A van's driven rear hub is clamped up by one nut on the half-shaft. The shaft's shoulder is too small to reach the wheel bearing, so a ring has to pass the force on.

Going outward along the shaft: the shoulder, 36 mm in diameter; then a plain seat, 28 mm in diameter and 14 mm long; then the face of the bearing's inner ring, which runs from 39 to 49.6 mm in diameter. The hub inside the bearing ends 1 mm short of that face and must not be touched. The first 5 mm from the shoulder lie inside a fixed tube of 52 mm bore, in which the ring turns with the shaft.

The nut clamps with about 50 kN. The ring is slid on by hand from the outer end. Damp can get in. Each van takes two, so 4,000 a year.

The ring passes the force from a small shoulder out to a larger bearing face. I turn it from C45 bar, part it off and face it, so both ends are square to the bore. Thin zinc keeps rust off.

It is 14 mm long. The 28.06 mm bore slides over the 28 mm seat by hand, and a small chamfer clears the corner at the shoulder. The outside is 49 mm, which covers nearly all of the inner ring's face and nothing beyond it.

On the shoulder about 330 mm² carries the 50 kN, at 150 MPa, well within C45. On the bearing the pressure is about half that. The shoulder's face ends at 36 mm and the bearing's begins at 39 mm, so the force also steps outward, by about 5.6 mm in radius, and tries to dish the ring. If both faces press evenly, that stretches the bore at the bearing end with about 190 MPa, where normalised C45 of this size yields at about 300 MPa.

The inner end tapers down to 40 mm. Inside the fixed tube this leaves at least 2.2 mm all round, where a straight ring would leave 1.5 mm.

CAD program (build123d, mm):

```python
"""Thrust collar. z points outward along the shaft from the wheel's middle plane: the shoulder is at z = -39, the bearing's face at z = -25."""

import math
from build123d import *

def sin(degrees):
    return math.sin(math.radians(degrees))


def tan(degrees):
    return math.tan(math.radians(degrees))


FLANGE_Z = -25
ADD = Mode.ADD
ACROSS_Y = Plane.XZ  # sketch x, z


def joined(runs):
    """A face inside a chain of points, three-point arcs and longer runs, which are splines."""
    edges = [Edge.make_three_point_arc(*run) if len(run) == 3 else Edge.make_spline(run) for run in runs if len(run) > 2]
    for run, following in zip(runs, runs[1:] + runs[:1]):
        if (following[0] - run[-1]).length > 1e-6:
            edges.append(Edge.make_line(run[-1], following[0]))
    face = Face(Wire(edges))
    return face if face.normal_at().Z > 0 else -face


def outline(*corners):
    """A polygon; a third number rounds that corner."""
    points, runs = [Vector(c[0], c[1]) for c in corners], []
    for k, (corner, p) in enumerate(zip(corners, points)):
        if len(corner) == 2 or not corner[2]:
            runs.append([p])
            continue
        back, on = (points[k - 1] - p).normalized(), (points[(k + 1) % len(points)] - p).normalized()
        half = back.get_angle(on) / 2
        leg = corner[2] / tan(half)
        runs.append([p + back * leg, p + (back + on).normalized() * corner[2] * (1 / sin(half) - 1), p + on * leg])
    return joined(runs)


def spun(profile, mode=ADD, places=((0, 0),), plane=Plane.XY):
    """Revolves a half section of (radius, height) about the plane's normal."""
    solid = Solid.revolve(ACROSS_Y * outline(*profile), 360, Axis.Z)
    add([solid.moved(plane.location * Pos(*p)) for p in places], mode=mode)


COLLAR = [(14.03, FLANGE_Z - 13), (14.8, FLANGE_Z - 14), (20, FLANGE_Z - 14), (24.5, FLANGE_Z - 8), (24.5, FLANGE_Z), (14.03, FLANGE_Z)]
profile = COLLAR

with BuildPart() as piece:
    spun(profile)

result = piece.part
```
